- Job: carries a rover's front wheel and turns it up to 25° about an upright pin.
- Datum: the pin's axis, at axle height.
- Two 688 bearings (8 x 16 x 5 mm) on that axis, outer faces 12.5 mm above and below; a 10.5 mm sleeve runs between their inner rings.
- Wheel axle: level, pointing outward, with an 8.04 mm end for pressing in, 16 mm long. Its collar stops 27 mm from the pin's axis.
- Steering lever underneath: two M3 screws, 18 mm outward, 8 mm to the front and rear.
- Room: the wheel hub begins 28.9 mm outward; a fixed plate ends 21 mm inward.
- Load: 62 N up, 57 mm outward; steering torque up to 6.4 N m.
- 1,200 a year, in dry dust.

Two bearing seats and a pressed axle must stand square to each other, so I mill this from 6061-T6 bar in three set-ups. The wheel's 62 N x 57 mm = 3.5 N m loads the bearings, whose middles are 20 mm apart, with about 177 N each.

The body is 25 mm high and 25 mm wide, round about the pin and square toward the wheel. That leaves 4.5 mm of wall round each bearing. A 13.5 mm bore between the seats makes their shoulders and clears the sleeve. One seat is 0.1 mm deeper, so that clamping the inner rings puts no load on the balls.

The axle's 8 mm hole runs right into the pin's bore. The pressed end stops 11 mm from the pin's axis, well clear of the sleeve. Two M3 threads, 7 mm deep, enter from below on either side of the axle. The body is anodised with its seats masked.

The model, in CadQuery:

```python
"""Knuckle."""

import cadquery as cq

SIDES = (-1, 1)
LEAD_IN, EDGE = 0.5, 0.3
SEAT = 0.012
FLOAT = 0.1  # one seat of each pair is this much deeper, so that clamping the inner rings loads no balls
B688 = (8, 16, 5, 10.6)
KNUCKLE = 25
KNUCKLE_REACH = 27
KNUCKLE_WAIST = 13.5
STUB_D = 8
ARM_SCREWS = [(s * 8, 18) for s in SIDES]
ARM_TAP = 7


def bore(d, depth, lead=LEAD_IN):
    """The room of a bore with its lead-in, going down from z = 0."""
    return (
        cq.Workplane("XZ")
        .polyline([(0, -depth), (d / 2, -depth), (d / 2, -lead), (d / 2 + lead, 0), (0, 0)])
        .close()
        .revolve(360, (0, 0, 0), (0, 1, 0))
    )


top_seat = bore(B688[1] - SEAT, B688[2], EDGE).translate((0, 0, KNUCKLE / 2))
bottom_seat = (
    bore(B688[1] - SEAT, B688[2] + FLOAT, EDGE)
    .rotate((0, 0, 0), (1, 0, 0), 180)
    .translate((0, 0, -KNUCKLE / 2))
)
stub_bore = (
    bore(STUB_D, KNUCKLE_REACH)
    .rotate((0, 0, 0), (1, 0, 0), -90)
    .translate((0, KNUCKLE_REACH, 0))
)
arm_taps = (
    cq.Workplane("XY", origin=(0, 0, -KNUCKLE / 2))
    .pushPoints(ARM_SCREWS)
    .circle(3 / 2)  # M3
    .extrude(ARM_TAP)
)

knuckle = (
    cq.Workplane("XY")
    .moveTo(-KNUCKLE / 2, 0)
    .threePointArc((0, -KNUCKLE / 2), (KNUCKLE / 2, 0))
    .lineTo(KNUCKLE / 2, KNUCKLE_REACH)
    .lineTo(-KNUCKLE / 2, KNUCKLE_REACH)
    .close()
    .extrude(KNUCKLE / 2, both=True)
    .faces(">Y")
    .edges("|Z")
    .fillet(1)
    .faces(">Z")
    .workplane(origin=(0, 0, 0))
    .hole(KNUCKLE_WAIST)
    .cut(top_seat)
    .cut(bottom_seat)
    .cut(stub_bore)
    .cut(arm_taps)
)

result = knuckle
```
